The gate seals a 50.8 mm vacuum port by rising onto a flat seat, 50.8 to 63 mm across, with a 53.57 × 3.53 mm O-ring that it carries. From the port's axis, x forward, four toggles 4 mm thick hold it by 3 mm pins at x −10.75 and 9.25, y ±23.5; two 10 mm nose rollers, at y 23.5 to 27.5, turn on 3 mm pins at x 40; and two springs pull forward from x −15, y ±10. All these axes lie 7.9 mm below the seat. To open, it drops 1.8 mm onto a deck 12.5 mm below the seat, then slides back 62.4 mm and must leave the port clear. The seal's ordinary force takes up 0.17 mm of play and flex in the linkage; the top load is 1,050 N, from an aged seal squeezed to the metal with 1 bar behind it; 400 gates are needed a year.

The seal needs a flat face that stays flat, so disc, ribs and prongs are milled from one block of 304, with face and groove cut in one set-up.

The disc is 66 mm across. A 60° dovetail keeps the ring from being pulled out; it is 2.65 mm deep and 6 mm wide at the floor, so the ring fills 82% of it. I set the face 0.05 mm below the seat. With 0.17 mm of give the ring is squeezed 19%, and the metal face limits it to 25%. Two nicks vent the groove, and one is opened to let the cutter in.

The back has slots for the toggles and a pocket between them. Where they pass under the groove, 1.8 mm of metal remains.

The nose rollers sit on two prongs, not on a full-width nose. Slid back, their tips are 18.9 mm behind the port's axis. At 17.5 mm to the side the bore reaches only 18.4 mm, so they clear it.

The model, in build123d:

```python
"""Gate. Disc, back ribs and prongs are cut from one block, so that no weld warps the face.

x and y count from the port's axis, z from the case's middle plane, 11 mm below the seat."""

from math import cos, hypot, radians, sqrt
from build123d import *

PORT_X = 133
SEAT_H = 0.5
CASE_L = 178
CASE_H = 28
WALL = 2.5
WALL_Z = CASE_H / 2 - WALL
SEAT_Z = WALL_Z - SEAT_H
PLAY = 0.1
SMALL_PIN = 3
RAIL_Z = -1.5
RAIL_IN = 17
RAIL_OUT = 30
CORNER_R = 2.2
SMALL_BEARING = (3, 5.2, 10, 4)
TOGGLE_X = 10
TOGGLE_L = 8
TOGGLE_T = 4
TOGGLE_SHUT, TOGGLE_FOLDED = 8, 40  # lean from upright; so near it when shut, small errors along x hardly alter the lift
GATE_SLOT = (-19, 16)
SLOT_W = TOGGLE_T + 4 * PLAY
SPRING_Y = 10
TOGGLE_Y = (RAIL_IN + RAIL_OUT) / 2
GATE_D, DISC_T, GATE_PIN_DROP, POCKET_X, POCKET_DEPTH, RIB_X = 66, 4.85, 3, (-17, 22), 6.2, -24  # one plain pocket in the back
PRONG_IN, PRONG_OUT, PRONG_END, GATE_PINS_X = 17.5, 23, 3.5, -0.75
GATE_RING, GATE_CORD = 53.57, 3.53  # AS568-227; the cord is as thick as the linkage's play asks
DOVETAIL_FLOOR, DOVETAIL_DEPTH, DOVETAIL_ANGLE, LIP_R = 6, 2.65, 60, 0.2  # throat 3.2, filled to 82%
NICK_D, NICK_DEPTH = 4, 1  # two nicks in the lips vent the groove
ENTRY_D, ENTRY_DEPTH = 6.2, 2.6  # one is opened for the dovetail cutter, and stops short of the sealing floor
SEAT_GAP = 0.05  # with every pin centred; the seal's force takes up 0.17 of play and flex, and leaves it squeezed 19%
GROOVE_R = (GATE_RING + GATE_CORD) / 2
GATE_Z = SEAT_Z - SEAT_GAP
DISC_Z = GATE_Z - DISC_T
GATE_PIN_Z = DISC_Z - GATE_PIN_DROP
NOSE_X = CASE_L - PORT_X - SMALL_BEARING[2] / 2
RAIL_PIN_Z = GATE_PIN_Z - TOGGLE_L * cos(radians(TOGGLE_SHUT))
FOLDED_Z = RAIL_PIN_Z + TOGGLE_L * cos(radians(TOGGLE_FOLDED)) - GATE_PIN_Z
RIB_Z = RAIL_Z - FOLDED_Z
UP = (Align.CENTER, Align.CENTER, Align.MIN)
SIDES = (1, -1)


def field(x0, x1, y0, y1):
    """Corners of a rectangle between two pairs of limits."""
    (x0, x1), (y0, y1) = sorted((x0, x1)), sorted((y0, y1))
    return (x0, y0), (x1, y0), (x1, y1), (x0, y1)


def corners(sketch, *points):
    return [v for v in sketch.vertices() if any(hypot(v.X - x, abs(v.Y) - y) < 0.01 for x, y in points)]


def dovetail():
    """Section of the gate's O-ring groove in (radius, height), open to the face."""
    with BuildSketch() as groove:
        with Locations((GROOVE_R, GATE_Z - DOVETAIL_DEPTH)):
            Trapezoid(DOVETAIL_FLOOR, DOVETAIL_DEPTH, DOVETAIL_ANGLE, align=(Align.CENTER, Align.MIN))
        with Locations((GROOVE_R, GATE_Z)):
            Rectangle(DOVETAIL_FLOOR, LIP_R, align=(Align.CENTER, Align.MIN))
        fillet(groove.vertices().group_by(Axis.Y)[1].sort_by(Axis.X)[1:3], LIP_R)
    return groove.sketch


ENTRY, NICK = ((0, s * GROOVE_R, GATE_Z) for s in SIDES)

with BuildPart() as gate:
    with BuildSketch(Plane.XY.offset(RIB_Z)) as ribs:
        Circle(GATE_D / 2)
        Polygon(*field(RIB_X, GATE_D, -RAIL_OUT, RAIL_OUT), align=None, mode=Mode.INTERSECT)
        for s in SIDES:
            Polygon(*field(0, NOSE_X + PRONG_END, s * PRONG_IN, s * PRONG_OUT), align=None)
        fillet(corners(ribs, *[(sqrt(GATE_D**2 / 4 - y**2), y) for y in (PRONG_IN, PRONG_OUT)]), CORNER_R)
    extrude(amount=DISC_Z - RIB_Z)
    with Locations((0, 0, DISC_Z)):
        Cylinder(GATE_D / 2, DISC_T, align=UP)
    with BuildSketch(Plane.XY.offset(RIB_Z)):
        with Locations((sum(POCKET_X) / 2, 0)):
            RectangleRounded(POCKET_X[1] - POCKET_X[0], 2 * RAIL_IN, CORNER_R)
        with Locations(*[(sum(GATE_SLOT) / 2, s * TOGGLE_Y) for s in SIDES]):
            SlotOverall(GATE_SLOT[1] - GATE_SLOT[0], SLOT_W)
    extrude(amount=POCKET_DEPTH, mode=Mode.SUBTRACT)
    with BuildSketch(Plane.XZ):
        add(dovetail())
    revolve(axis=Axis.Z, mode=Mode.SUBTRACT)
    with Locations(NICK):
        Hole(NICK_D / 2, NICK_DEPTH)
    with Locations(ENTRY):
        Hole(ENTRY_D / 2, ENTRY_DEPTH)
    with Locations(*[Plane.XZ * Pos(x, GATE_PIN_Z) for x in (GATE_PINS_X - TOGGLE_X, GATE_PINS_X + TOGGLE_X, NOSE_X)]):
        Hole(SMALL_PIN / 2)
    with Locations(*[Location((RIB_X, s * SPRING_Y, GATE_PIN_Z), (0, -90, 0)) for s in SIDES]):
        Hole(SMALL_PIN / 2, POCKET_X[0] - RIB_X)

result = gate.part
```
